- A squirrel leans on this bar when it reaches into a feeder bin from the front. Load: 10 N, down, anywhere along it.
- Datum: underside of the feeder's floor at the box's front plane; y back, z up.
- It spans 92.5 mm between a side wall and a divider.
- Both neighbours have a 6 mm hole at y = 7.5, z = 118.5. The wall's is blind, 12 mm deep. The divider's goes through its 15 mm, and the same bar sits on its far side.
- Stock dowels are 6 × 40 mm, one for each hole.
- Behind it, a clear pane slides upward with its front face no nearer than y = 15. The pane's thin top edge, at z = 126, must not stand above the bar.
- A platform folds up against the front plane, y = 0.
- The shut lid's underside is at z = 152.5 in front. A nose needs 20 to 30 mm below it.
- Outdoors, gnawed; two per feeder, 10,000 a year.

Strength is no problem here; the joints at the ends are. The rail is 15 mm square pine strip, 92.5 mm long. A 10 N load at the middle gives 231 N·mm, or 0.4 MPa.

Square strip of this size fills the space from the front plane to the pane. With its top at z = 126 it is level with the pane's edge and leaves a slot of 26.5 mm under the lid.

Glue on end grain alone is weak, so each end has a 6 mm dowel socket with 4.5 mm of wood around it. The two differ in depth:

- Toward the divider it is 13 mm. The shared dowel leaves 12.5 mm for each rail, and the socket floors keep it centred.
- Toward the wall it is 30 mm. The wall's 12 mm hole takes 11 mm of the dowel, so 29 mm must go into the rail.

Turned the wrong way round, the rail would keep the wall from closing. The strip is sawn to length and both sockets are drilled in a jig.

The model, in CadQuery:

```python
"""Rail. The shallow socket, toward -x, faces the divider.

Origin: middle of the bar, which lies at y = 7.5, z = 118.5 in the feeder.
"""

import cadquery as cq

BOARD = 15
WIDTH = 230
FLOOR_L = WIDTH - 2 * BOARD
BIN_W = (FLOOR_L - BOARD) / 2
DOWEL_D, DOWEL_L = 6, 40
DOWEL_IN_WALL = 11
OUTER_SOCKET = DOWEL_L - DOWEL_IN_WALL + 1
INNER_SOCKET = (DOWEL_L - BOARD + 1) / 2  # their floors centre the dowel that crosses the divider

rail = (
    cq.Workplane("XY")
    .box(BIN_W, BOARD, BOARD)
    .faces("<X")
    .workplane()
    .hole(DOWEL_D, INNER_SOCKET)
    .faces(">X")
    .workplane()
    .hole(DOWEL_D, OUTER_SOCKET)
)

result = rail
```
